Each pole of a sealed 12 kV switch needs a conductor that leads fault current, 20 kA for 2 s, from its earthing contact out through the case to an earth bar. Measured inward from the face where the 5 mm thick bar is held by an M12 bolt, the case's cast epoxy wall lies from 1 to 34 mm, and the contact, a plate 8 mm thick centred on the conductor's axis, starts at 35 mm and has an M8 screw square through it at 46 mm. Moving blades sweep past at 60 mm; inside is SF6 at 0.4 bar gauge, which must not leak along the conductor, outside is dusty air, and 5,400 are needed a year.

Fault current and a gas-tight passage through resin decide this part. It is turned from copper bar, milled for the contact, and then cast into the wall.

The body is Ø25. Two grooves, 4 mm wide and 1.5 mm deep, let the resin key in and shrink tight on their flanks; knurling resists the bolt's torque. At a groove, round the M12 thread, 267 mm² of copper is left. That is 75 A/mm² at 20 kA, which heats it by roughly 60 K in 2 s if no heat escapes.

The inner end grows to Ø32, because the contact's seat cuts away more than half of it. This leaves 275 mm² and 12 mm of depth for the M8 thread; a Ø25 end would leave only 147 mm². The step lies in the resin and resists pull.

The blind M12 hole stops 5 mm short of the seat, so no gas escapes. At 57 mm long, the stud clears the blades.

CAD program (FreeCAD, mm):

```python
"""Earth stud. The knurling between its grooves isn't drawn, but must be made."""

import FreeCAD as App
import Part
from FreeCAD import Vector

G_QUARTER = 13.16  # ISO 228 G1/4
PITCH = {3: 0.5, 4: 0.7, 5: 0.8, 6: 1, 8: 1.25, 10: 1.5, 12: 1.75, G_QUARTER: 1.337, 16: 2}
STUD_THREAD = 26
STUD_DRILLED = 30
KEY_W, KEY_DEEP = 4, 1.5  # grooves in what is cast in: the resin keys into them, and shrinks gas-tight on their flanks
STUD_KEYS = (10, 20)
STUD_D = 25
STUD_TIP = 84
STUD_FLAT = 22
EARTH_STUD_END = 141
STUD_HEAD, STUD_HEAD_L = 32, 28  # behind the contact's seat it leaves 275 mm2 of copper, and 12 mm for the thread
CONTACT_T = 8


def block(x, y, z):
    return Part.makeBox(x[1] - x[0], y[1] - y[0], z[1] - z[0], Vector(x[0], y[0], z[0]))


def bore(d, z):
    return Part.makeCylinder(d / 2, z[1] - z[0], Vector(0, 0, z[0]))


def core_of(d):
    return round(d - PITCH[d] + 0.01, 1)


def blind_thread(d, z, thread, drilled):
    """From the face at z."""
    return bore(d, (z, z + thread)).fuse(bore(core_of(d), (z, z + drilled)))


def lathe(profile):
    """Revolves a profile of (radius, z) about z."""
    points = [Vector(r, 0, z) for r, z in profile]
    half = Part.Face(Part.makePolygon([*points, points[0]]))
    return half.revolve(Vector(0, 0, 0), Vector(0, 0, 1), 360)


def stepped(start, *steps):
    """A turned piece from z = start; each step is a diameter and the z at which it ends."""
    profile, z = [(0, start)], start
    for d, end in steps:
        profile += [(d / 2, z), (d / 2, end)]
        z = end
    return lathe([*profile, (0, z)])


def earth_stud_body():
    long = EARTH_STUD_END - STUD_TIP
    grooves = [step for key in STUD_KEYS for step in ((STUD_D, key), (STUD_D - 2 * KEY_DEEP, key + KEY_W))]
    return stepped(0, *grooves, (STUD_D, long - STUD_HEAD_L), (STUD_HEAD, long))


long = EARTH_STUD_END - STUD_TIP
stud = earth_stud_body()
stud = stud.cut(block((-STUD_D, STUD_D), (-STUD_D, CONTACT_T / 2), (long - STUD_FLAT, long + 1)))
stud = stud.cut(Part.makeCylinder(8 / 2, STUD_D, Vector(0, STUD_D, long - STUD_FLAT / 2), Vector(0, -1, 0)))
stud = stud.cut(blind_thread(12, 0, STUD_THREAD, STUD_DRILLED))

result = stud.removeSplitter()
Part.show(result)
```
